Design the beam between a drone's arm hinge and its motor pod; 3,200 a year. x runs out from the aircraft's centre, and z = 0 is the hinge's mid-height.

The inner socket is bored 30.2 mm, level at z = 0, from x = 160 to 192, with 3 mm pin holes above and below at x = 176. The pod's sleeve has the same bore, level at z = 45, from x = 343 to a stop at 392; a cable bung's 1.5 mm flange lies between the beam's end and that stop.

Anticlockwise rotors need the pod turned 4 degrees about x, anticlockwise as seen from the beam's outer end, and clockwise ones 4 degrees the opposite way. The pod has two 3 mm pin holes underneath, at x = 374.5 for anticlockwise rotors and 366.5 for clockwise ones.

The rotor at x = 426.5 lifts with 34 N and twists with 1.1 N m. A cable coil 26 mm across lies inside. It gets wet.

Both ends are level but 45 mm apart in height, so one tube with two opposite bends joins them without a joint. It is 30 mm 6061 with a 1 mm wall, which leaves 28 mm for the 26 mm coil.

At the socket's mouth the moment is 34 N x 234.5 mm = 8 N m. On a section modulus of 639 mm³ that gives 12 MPa, and the tip of a straight tube would rise about 0.2 mm. Thin bends flatten under load: by the formulas for pipe bends, these are up to 4.2 times as flexible as straight tube and stressed up to 3.7 times as high. So the rotor may rise 0.7 mm and the first bend may see 45 MPa, still far below the 240 MPa at which T6 yields.

The bends are 30 degrees on an 82 mm radius, with 46 mm of straight between them for the bender to grip. So thin a wall would buckle if bent empty and hard, so it is bent in the softer T4 temper over a mandrel, then aged to T6 and anodised.

Holes for the socket's two pins go through top and bottom. Two more underneath, turned 4 degrees either way, set the pod for either rotor, so one tube fits all four corners.

CAD program (CadQuery, mm):

```python
"""Arm tube."""

import math
import cadquery as cq

TUBE_PIN_X = 176
TUBE_D, TUBE_WALL = 30, 1  # wall
TUBE_START, TUBE_END, BEND_X = 160, 390.5, 194
ARM_RISE, BEND_R, BEND_ANGLE = 45, 82, 30  # the straight between the bends is 1.5 diameters
BEND_RUN = BEND_R * math.sin(math.radians(BEND_ANGLE))
BEND_RISE = BEND_R * (1 - math.cos(math.radians(BEND_ANGLE)))
SLOPE_RISE = ARM_RISE - 2 * BEND_RISE
SLOPE_RUN = SLOPE_RISE / math.tan(math.radians(BEND_ANGLE))
ROTOR_X, CANT = 426.5, 4
CANT_PINS = {1: -52, -1: -60}
CANT_PIN_D = 3


def arm_path():
    """The tube's centre line, in the plane of x and z."""
    return (
        cq.Workplane("XZ")
        .moveTo(TUBE_START, 0)
        .lineTo(BEND_X, 0)
        .tangentArcPoint((BEND_RUN, BEND_RISE))
        .line(SLOPE_RUN, SLOPE_RISE)
        .tangentArcPoint((BEND_RUN, BEND_RISE))
        .lineTo(TUBE_END, ARM_RISE)
    )


def cant_hole(spin):
    """The pin's hole in the tube: from its axis, down through the wall at that spin's cant."""
    cant = math.radians(spin * CANT)
    return cq.Plane(
        origin=(ROTOR_X + CANT_PINS[spin], 0, ARM_RISE),
        xDir=(1, 0, 0),
        normal=(0, math.sin(cant), -math.cos(cant)),
    )


tube = (
    cq.Workplane("YZ", origin=(TUBE_START, 0, 0))
    .circle(TUBE_D / 2)
    .circle(TUBE_D / 2 - TUBE_WALL)
    .sweep(arm_path())
)
tube = tube.cut(cq.Workplane("XY", origin=(TUBE_PIN_X, 0, -TUBE_D)).circle(3 / 2).extrude(2 * TUBE_D))
for spin in CANT_PINS:
    tube = tube.cut(cq.Workplane(cant_hole(spin)).circle(CANT_PIN_D / 2).extrude(TUBE_D))

result = tube
```
